- A pair of these holds the fixed end of the cylinder that tilts a forklift's mast.
- All positions are from the axis of the cylinder's pin; the cylinder points forward.
- Pin: 24.75 mm diameter, across both lugs.
- Cylinder eye: 30 mm wide, 50 mm across, between the lugs with 1 mm of play in all.
- Barrel: 75 mm diameter, beginning 29 mm ahead of the axis.
- Floor plate to stand on: 80 mm below.
- Front wall of the body: 43 mm behind.
- Load: up to 47 kN backward for the pair, at the relief valve's pressure.
- The cylinder swings by a few degrees at most.
- Quantity: 400 a year.

Each lug takes 23.4 kN, 80 mm above its foot. A plain upright 54 mm long would see 257 MPa at the weld. Behind it only 15 mm are free, so a toe runs forward under the barrel and makes the foot 98 mm long. That brings the foot down to 78 MPa. The highest bending stress, about 118 MPa, then lies at the R15 corner above the toe, within reach of S355.

The plate is 15 mm thick, which gives 62 MPa of bearing pressure under the pin. The front edge stops 26 mm ahead of the axis, 3 mm short of the barrel.

I cut the outline by laser and ream the hole to 25 mm before welding. A pin in the welding jig then lines up the pair, and 0.25 mm of play takes up what the weld pulls.

The model, in build123d:

```python
"""Floor lug, lying on its side: from the pin's axis, x points forward and y up."""

import math
from build123d import *

FLOOR_Z = 70
FLOOR_T = 20
DECK_Z = FLOOR_Z + FLOOR_T
TILT_Z = 170
TILT_PIN_D = 25
LUG_T = 15
CUT = Mode.SUBTRACT


def sin(a):
    return math.sin(math.radians(a))


def cos(a):
    return math.cos(math.radians(a))


def tan(a):
    return sin(a) / cos(a)


def bend_at(before, corner, after, radius):
    """Start, middle and end of the arc that rounds a corner."""
    a, b = (before - corner).normalized(), (after - corner).normalized()
    half = a.get_angle(b) / 2
    return corner + a * (radius / tan(half)), corner + (a + b).normalized() * (radius / sin(half) - radius), corner + b * (radius / tan(half))


def rounded(points, radii, closed):
    """Lines through the points, with an arc at each that has a radius."""
    stops = [bend_at(points[k - 1], p, points[(k + 1) % len(points)], r) if r else (p,) for k, (p, r) in enumerate(zip(points, radii))]
    edges = []
    for here, there in zip(stops, stops[1:] + [stops[0] if closed else None]):
        if len(here) == 3:
            edges.append(Edge.make_three_point_arc(*here))
        if there and (there[0] - here[-1]).length > 1e-6:
            edges.append(Edge.make_line(here[-1], there[0]))
    return Wire(edges)


def outline(corners, mode=Mode.ADD):
    """Sketches a polygon of (x, y) or (x, y, corner radius)."""
    add(Face(rounded([Vector(*c[:2]) for c in corners], [c[2] if len(c) > 2 else 0 for c in corners], True)), mode=mode)


def holes(d, points, mode=CUT):
    with Locations(*points):
        Circle(d / 2, mode=mode)


def tilt_lug(corners):
    """Reamed before welding; a pin of the jig holds each pair in line."""
    with BuildPart() as part:
        with BuildSketch():
            outline(corners)
            holes(TILT_PIN_D, [(0, 0)])
        extrude(amount=LUG_T)
    return part.part


foot = DECK_Z - TILT_Z

result = tilt_lug([(-28, foot), (70, foot), (70, foot + 12), (26, foot + 40, 15), (26, 28, 22), (-28, 28, 22)])
```
